Balances a wooden helicopter blade along its chord, so that it does not flutter.

- Datum: the blade's bolt, 110 mm from the mast. The full section runs from 200 to 910 mm out.
- Section: 80 mm chord. The pitch axis lies 21 mm behind the nose.
- The wood's centre of mass lies behind that axis. It needs about 2.3 g·mm of counterweight per mm of span, ahead of the axis.
- Room: inside the nose. The section is 7.8 mm thick at 7 mm behind the leading edge and thins quickly ahead of that. At least 1 mm of wood must remain above and below.
- Speed: 1,300 rpm.
- Joint: glued along its whole length into a 5.1 mm round groove between the blade's upper and lower halves.
- Sealed in, but wood carries some moisture.
- 400 a year.

The further forward the weight, the less of it is needed, but the nose soon gets too thin. At 7 mm behind the edge, 14 mm ahead of the pitch axis, a 5 mm round rod still leaves more than 1 mm of wood on each side.

Brass at 5 mm weighs 0.167 g/mm, and 0.167 × 14 = 2.3 g·mm per mm, which is the balance asked for. Steel of the same size falls about 8 % short and could rust in damp wood.

The rod is 700 mm long and covers nearly the whole full section. It weighs 117 g, with its middle 665 mm from the mast, so it pulls outward with 0.117 × 0.665 × 136² = 1.4 kN. Spread over its surface of 11,000 mm², that is only 0.13 MPa of shear in the glue. A plain rod sawn to length is therefore enough, with no heads or notches.

The model, in CadQuery:

```python
"""Nose weight. z runs out along the blade from the rod's inner end, which lies 205 mm out from the blade's bolt."""

import cadquery as cq

NOSE_WEIGHT_D = 5
NOSE_WEIGHT_X = (205, 905)


def make_nose_weight():
    return cq.Workplane("XY").circle(NOSE_WEIGHT_D / 2).extrude(NOSE_WEIGHT_X[1] - NOSE_WEIGHT_X[0])


result = make_nose_weight()
```
